- Job: hold a landing leg upright under a carbon rail of a 1.95 kg drone.
- Rail: 12 mm outside, 1 mm wall, level. Its axis is the datum, 223 mm above the ground. It runs through, and other parts slide along it during assembly.
- Leg: carbon tube 7 mm outside, 5 mm inside. Its top end is 8 mm below the datum.
- Worst load: the foot catches in a drifting landing and takes 15 N sideways at the ground, square to the rail. Straight down, a hard landing puts about 16 N on the leg.
- The socket may not turn or creep along the rail. It must be replaceable with hand tools; the leg may go with it.
- Outdoors on grass, dry weather. Quantity: 8 a year.

The side load decides this part: 15 N x 223 mm = 3.35 N m about the rail. A slit collar on a smooth tube holds about 1 N m, so I add a 3 mm pin across collar and rail. It presses on the nylon with about 32 MPa.

The collar is 17 mm across and 24 mm long, with a 12.2 mm bore. Its slit and M3 screw are on top, which leaves the side above the leg whole. Below, a neck tapers from 12.8 to 11.2 mm and ends 30 mm under the datum. The leg is bonded 22 mm deep in a 7.3 mm bore, which leaves 0.15 mm all round for epoxy.

Where the neck leaves the collar, the load bends it with 15 x 214 = 3,200 N mm. On a section modulus of 173 mm³ that is 19 MPa, under half of what PA12 stands. The part is sintered with the rail's bore upright, for roundness.

The part in FreeCAD (millimetres):

```python
"""Leg socket."""

import math
import FreeCAD as App
import Part
from FreeCAD import Vector

TUBE = 12
LEG = 7
PLAY, BOND, LEAD_IN = 0.2, 0.3, 0.5  # on the diameter: the play in a clamp, and the room for epoxy in a closed seat
COLLAR, SLIT = 17, 2.5  # an M3 screw and a trapped lock nut draw the collar on its tube, half a turn past snug; the slit stays open, also on a bore that is printed large
CROSS_PIN = 3
CROSS_PIN_LENGTH = 18
PINCH, EAR, HEAD_SEAT, NUT_SEAT, NUT_TRAP = 8.5, 9, 6, 5, 3
M3_CLEAR = 3.4
M3_NUT_FLATS = 5.7
WASHER_SEAT = 7.6
SOCKET_LENGTH, SOCKET_D, LEG_TOP, SOCKET_END = 24, 12, 8, 30

X, Y, Z = Vector(1, 0, 0), Vector(0, 1, 0), Vector(0, 0, 1)


def bore(axis, diameter, start, end, through=False, play=BOND):
    """A seat for a tube, with its play and a lead-in at each open end."""
    r = (diameter + play) / 2
    tools = [
        Part.makeCylinder(r, end - start, axis * start, axis),
        Part.makeCone(r + LEAD_IN, r, LEAD_IN, axis * start, axis),
    ]
    if through:
        tools.append(Part.makeCone(r, r + LEAD_IN, LEAD_IN, axis * (end - LEAD_IN), axis))
    return tools


def collar():
    """The tube's axis is x. The ear points up, and the screw's head is on the -y side."""
    ring = Part.makeCylinder(COLLAR / 2, SOCKET_LENGTH, Vector(-SOCKET_LENGTH / 2, 0, 0), X)
    y, r = NUT_SEAT + NUT_TRAP, EAR / 2
    a, b = Vector(-r, y, 0), Vector(r, y, 0)
    c, d = Vector(r, y, PINCH), Vector(-r, y, PINCH)
    outline = Part.Wire([
        Part.LineSegment(a, b).toShape(),
        Part.LineSegment(b, c).toShape(),
        Part.Arc(c, Vector(0, y, PINCH + r), d).toShape(),
        Part.LineSegment(d, a).toShape(),
    ])
    ear = Part.Face(outline).extrude(Vector(0, -(NUT_SEAT + NUT_TRAP + HEAD_SEAT), 0))
    return ring.fuse(ear)


def pinch():
    """The slit, the screw's hole, the washer's spot face, the nut's trap and the cross pin's hole."""
    slit = Part.makeBox(SOCKET_LENGTH, SLIT, PINCH + EAR, Vector(-SOCKET_LENGTH / 2, -SLIT / 2, 0))
    screw = Part.makeCylinder(M3_CLEAR / 2, HEAD_SEAT + NUT_SEAT, Vector(0, -HEAD_SEAT, PINCH), Y)
    washer = Part.makeCylinder(WASHER_SEAT / 2, COLLAR / 2 - HEAD_SEAT, Vector(0, -COLLAR / 2, PINCH), Y)
    r = M3_NUT_FLATS / 2 / math.cos(math.radians(30))
    corners = [
        Vector(r * math.cos(math.radians(60 * i)), NUT_SEAT, PINCH + r * math.sin(math.radians(60 * i)))
        for i in range(6)
    ]
    trap = Part.Face(Part.makePolygon(corners + corners[:1])).extrude(Vector(0, COLLAR / 2 - NUT_SEAT, 0))
    cross_pin = Part.makeCylinder(CROSS_PIN / 2, CROSS_PIN_LENGTH, Vector(0, -CROSS_PIN_LENGTH / 2, 0), Y)
    return [slit, screw, washer, trap, cross_pin]


socket = collar()
socket = socket.fuse(
    Part.makeCone(SOCKET_D / 2 - 0.4, SOCKET_D / 2 + 0.4, SOCKET_END - 5, Vector(0, 0, -SOCKET_END))
).removeSplitter()
tools = bore(X, TUBE, -SOCKET_LENGTH / 2, SOCKET_LENGTH / 2, through=True, play=PLAY)
tools += pinch()
tools += bore(Z, LEG, -SOCKET_END, -LEG_TOP)
for tool in tools:
    socket = socket.cut(tool)

result = socket.removeSplitter()
Part.show(result)
```
